Oil for a log arm's grapple runs along the side of the outer arm in rigid lines. Each line is one of these, four on every arm.

- Ends: straight unions with cutting rings, ISO 8434-1 size 15L, for an outside diameter of 15 mm. The line is 450 mm long from end to end, with no obstacle between.
- Held by two clamps for 15 mm, 225 mm apart.
- Pressure: 16 MPa in work, 20 MPa at relief, with surges as valves close.
- Flow: up to 17 L/min, either way.
- Logs and bark strike it now and then; rain.
- Quantity: 160 a year.

With both unions in line, the part is a straight length of hydraulic tube, sawn square to 450 mm and deburred. It is painted only once its unions are tightened on, with their open ends plugged: paint under a cutting ring spoils its bite and its seal. Mild steel S235 suits cutting rings, which must bite into the surface.

Only the wall is left to choose. At 2 mm the hoop stress at relief is 20 × 15 / (2 × 2) = 75 MPa, about a third of the 235 MPa yield. A 1.5 mm wall would carry 100 MPa and also hold, but it leaves less against dents and under the ring's bite.

The bore is then 11 mm, or 95 mm². At 17 L/min the oil runs at 3.0 m/s, which is moderate for a pressure line this short.

The model, in CadQuery:

```python
"""Stick pipe."""

import cadquery as cq

PIPE_D = 15
PIPE_WALL = 2
STICK_PIPE_L = 450


result = (
    cq.Workplane("YZ")
    .circle(PIPE_D / 2)
    .circle(PIPE_D / 2 - PIPE_WALL)
    .extrude(STICK_PIPE_L)
)
```
